The common earth point inside a solar combiner box. Lightning surges cross it on their way to the site's earth cable.

- Datum: a point on the galvanised mounting plate, 35 mm in front of the mouth of the surge protector's earth terminal.
- Plate: M4 threads 36 mm left and right of the datum. The plate must be earthed through this part.
- Surge lead: 16 mm², too stiff to bend in so short a run. It leaves the terminal 27.6 mm above the plate. Its M5 ring lug has its barrel's axis 4.45 mm above the lug's seat.
- Two more M5 ring lugs: the box's bond on the left and the site's 16 mm² cable on the right. Rings are 11 mm wide.
- The installer fits the site's lug from the front with only a screwdriver.
- Room: 50 mm to either side, and 16 mm from the datum to the plate's edge.
- Surges of 20 kA, at most 40 kA; no steady current.
- -25 to 73 °C, in a sealed box.
- 3,000 a year.

The surge lead sets the height. Its lug must sit at 27.6 - 4.45 = 23.15 mm for the wire to run straight, so the bar is a bridge with its top 23 mm above the plate.

It is a brass strip, 16 × 2 mm, laser-cut and folded into a hat shape 86 mm long. C260 is ductile enough to fold on an inside radius equal to its thickness. Nickel plating keeps the contact faces from tarnishing.

Three holes 15 mm apart leave 4 mm between the lugs' rings. The crown is 52 mm long and flat to 22 mm either side of the middle; the outer rings reach 20.5 mm, so all three lie flat. The holes are 6.4 mm, for pressed-in M5 nuts: a 2 mm strip holds too few turns of thread, and nobody can hold a loose nut under the bridge.

A surge crosses only 15 mm of brass, from the middle screw to the right one. Beside a hole, (16 - 6.4) × 2 = 19 mm² remains.

The feet have 4.5 mm holes for the plate's screws, which press them onto the zinc and so earth the plate.

The part in build123d (millimetres):

```python
"""Earth bar, drawn upside down: z = 0 is the top of the bridge, 23 mm above the datum, and the feet rest on the plate at z = 23."""

from build123d import *

CLINCH = {4: (5.4, 7.9), 5: (6.4, 8.7)}  # hole and body of the clinch nuts under plate and earth bar
SCREW_HOLE = 4.5
EARTH_L, EARTH_W, EARTH_T, EARTH_RISE, EARTH_BRIDGE = 86, 16, 2, 21, 52  # it rises to the surge protector's terminal
EARTH_FOOT_X = (-36, 36)
EARTH_WAY_X = (-15, 0, 15)
EARTH_SCREW_D = 5


def hat(width, crown, height, t, r):
    """A hat section with its crown on y = 0 and its brims up."""
    a, b = width / 2, crown / 2
    with BuildSketch() as section:
        with BuildLine():
            FilletPolyline((0, 0), (b, 0), (b, height - t), (a, height - t), (a, height), (b - t, height), (b - t, t), (0, t),
                           radius=[0, r + t, r, 0, 0, r + t, r, 0], close=True)
        make_face()
        mirror(about=Plane.YZ)
    return section.sketch


with BuildPart() as bar:
    extrude(Plane.XZ * hat(EARTH_L, EARTH_BRIDGE, EARTH_RISE + EARTH_T, EARTH_T, EARTH_T), EARTH_W / 2, both=True)
    with Locations([(x, 0) for x in EARTH_FOOT_X]):
        Hole(SCREW_HOLE / 2)
    with Locations([(x, 0) for x in EARTH_WAY_X]):
        Hole(CLINCH[EARTH_SCREW_D][0] / 2)

result = bar.part
```
